Handrails on an excavator's tanks, deck and floor have to come off for transport, so each leg needs something fixed to stand in. The legs are steel tube, 32 mm outside, and have an 11 mm cross hole for an M10 bolt, 80 mm above the surface that they stand on. That surface is steel plate, 6 to 10 mm thick, and we can weld to it. On the tanks (6 mm) and the deck (8 mm), a spreader plate of 80 × 120 mm, 8 mm thick, lies round each foot with its long side across the rail. It has a hole of 52.1 mm for the foot, and is welded to the foot and to the surface. The one foot on the 10 mm floor has no such plate, but a frame rail lies under about two thirds of it. The deck ends 10 mm outside its spreader plates.

A person pulling on the rail puts 1 kN sideways at 840 mm above the plate. Size for one leg taking it all. The rail must drop in by hand, painted and a bit muddy, and not rattle much. There are eight legs on a machine and we make 100 machines: 800 a year.

The leg needs a deep, close hole and a foot that welds to thin plate. I turn a plain sleeve from mild steel S235, 52 mm outside and 120 mm high, with a bore of 32.6 mm. The 0.6 mm of play leaves room for paint, and over 120 mm of depth it allows only a slight lean.

The wall is just under 10 mm. At the foot, the worst pull gives 1,000 N × 840 mm / 11,700 mm³ = 72 MPa. That leaves plenty for the weld. But its ring of 52 mm is too small for thin plate. About half the couple bends the plate at the ring's edge, with up to 840,000 N·mm / (2π × 26 mm) = 5,140 N·mm on each millimetre. In 6 mm plate that is 860 MPa, and S235 yields at 235 MPa, so the spreader plate is needed.

At the spreader plate's edge, 60 mm out, the same sum gives 370 MPa in a 6 mm tank top, which a full pull on one leg can dent. In 8 mm plate it gives 210 MPa, which is below yield. So I ask the tanks' designer for tops 8 mm thick, with the extra 2 mm on the inside, so that the rails keep their height.

The deck is 8 mm thick, but it ends just outside the spreader plates. Only its inner side holds, with about twice the stress: 420 MPa, which is too much. So I ask the deck's designer for a rib under each of its two legs, 50 mm high and 8 mm thick, welded on across the rail and running 300 mm inward from the spreader plate's outer edge. With a 100 mm strip of the deck, the rib has a section modulus of 7,000 mm³, so the full couple gives 120 MPa.

On the floor, the bare ring gives 5,140 × 6 / 10² = 310 MPa, and the frame rail backs only part of it. So I ask the floor's designer for the same spreader plate round that foot, with its long side along the rail, where there is room. At its edge, 40 mm out, the sum gives 200 MPa. None of these three changes the sleeve, which the model below shows alone.

An 11 mm hole goes through both walls at 80 mm, in line with the rail's own, so one M10 bolt stops the rail from lifting out. The edges have 1 mm chamfers, which help the tube in.

The part in CadQuery (millimetres):

```python
"""Rail socket."""

import cadquery as cq

CLEAR = {3: 3.4, 4: 4.5, 5: 5.5, 6: 6.6, 8: 9, 10: 11, 12: 13.5, 16: 17.5, 20: 22, 24: 25}  # clearance holes
RAIL_D = 32


def ring(bore, outside, low, high, edge=1.0):
    """A turned ring with its four edges chamfered."""
    return (
        cq.Workplane("XY", origin=(0, 0, low))
        .circle(outside / 2)
        .circle(bore / 2)
        .extrude(high - low)
        .faces("<Z or >Z")
        .edges()
        .chamfer(edge)
    )


RAIL_BOLT = (0, 0, 80)

bolt_hole = cq.Workplane("XZ", origin=RAIL_BOLT).circle(CLEAR[10] / 2).extrude(52, both=True)

result = ring(RAIL_D + 0.6, 52, 0, 120).cut(bolt_hole)
```
